Two magnets, 32 mm across and 8 thick, pull a welding carriage down onto a steel flange. They cling to a flat steel yoke above them. Design what encloses them, 300 a year.

Datum: the yoke's face, midway between the magnets; z up, y rearward. Magnet centres are at (±17, 0). The flange's face passes at z -13, covered in spatter and burrs, so keep at least 3.5 mm above it. From y 18.5 rearward the flange may be raised by 6.4 mm. The yoke has M4 threads at (±30, 17.5) and ends at y 22; recess walls stand at x ±35.5 and y -18.5, with corners of 18.5 mm radius between them. The magnets hold themselves up, but must not be reached by grit, and nothing may shunt their field. The enclosure has to wipe clean.

Steel would short the magnets' field and collect spatter, so the shoe is 6061-T6, milled from plate. It is a tray closed by the yoke itself, with two blind pockets 32.2 mm across and 8.2 deep.

The floor is 0.8 mm. That puts the sole at z -9, 4 mm above the flange, while the magnets stay 5 mm from it. A thicker floor would cost either spatter room or pull. The outline follows the magnets with round ends of 17.5 mm radius, leaving walls of 1.4 mm and few corners to catch debris.

The deep part stops at y 17.5, before the raised face can begin. Behind it only a 4 mm ledge continues to y 22, with two 4.5 mm holes for the yoke's threads. A low button head, 2.2 mm high, still clears the highest face by 0.4 mm.

CAD program (CadQuery, mm):

```python
"""Magnet shoe."""

import cadquery as cq

FLANGE_T = 20
MAGNET_D, MAGNET_T, MAGNET_X, MAGNET_Y = 32, 8, 17, 32
SHOE_GAP = 4
SHOE_FLOOR = 0.8
SHOE_WALL = 1.5
MAGNET_PLAY = 0.2
SHOE_SOLE, SHOE_R = FLANGE_T + SHOE_GAP, MAGNET_D / 2 + SHOE_WALL
SHOE_TOP = SHOE_SOLE + SHOE_FLOOR + MAGNET_PLAY + MAGNET_T
SHOE_BACK, SHOE_LEDGE, SHOE_CORNER = 54, 4, 4.5  # the ledge and its screws pass over a raised face of 6.4
SHOE_SCREWS = [(s * (MAGNET_X + SHOE_R - SHOE_CORNER), SHOE_BACK - SHOE_CORNER) for s in (-1, 1)]
CLEARANCE = {3: 3.4, 4: 4.5, 5: 5.5, 6: 6.6, 8: 9, 10: 11}


def make_magnet_shoe():
    """The brief's datum, on the yoke's face, lies at (0, 32, 33) here. A closed tray that shuts the magnets in against the yoke; its round ends shed spatter and its sole wipes clean."""
    pocket_d = MAGNET_D + MAGNET_PLAY
    ledge = (
        cq.Workplane("XY", origin=(0, MAGNET_Y, SHOE_TOP - SHOE_LEDGE))
        .box(2 * (MAGNET_X + SHOE_R), SHOE_BACK - MAGNET_Y, SHOE_LEDGE, centered=(True, False, False))
        .edges("|Z and >Y")
        .fillet(SHOE_CORNER)
    )
    return (
        cq.Workplane("XY", origin=(0, MAGNET_Y, SHOE_SOLE))
        .slot2D(2 * (MAGNET_X + SHOE_R), 2 * SHOE_R)
        .extrude(SHOE_TOP - SHOE_SOLE)
        .union(ledge)
        .faces(">Z")
        .workplane(origin=(0, 0, SHOE_TOP))
        .pushPoints([(s * MAGNET_X, MAGNET_Y) for s in (-1, 1)])
        .hole(pocket_d, MAGNET_T + MAGNET_PLAY)
        .faces(">Z")
        .edges("%CIRCLE")
        .filter(lambda e: abs(e.radius() - pocket_d / 2) < 1e-4)
        .chamfer(0.3)
        .faces(">Z")
        .workplane(origin=(0, 0, SHOE_TOP))
        .pushPoints(SHOE_SCREWS)
        .hole(CLEARANCE[4], SHOE_LEDGE)
    )


result = make_magnet_shoe()
```
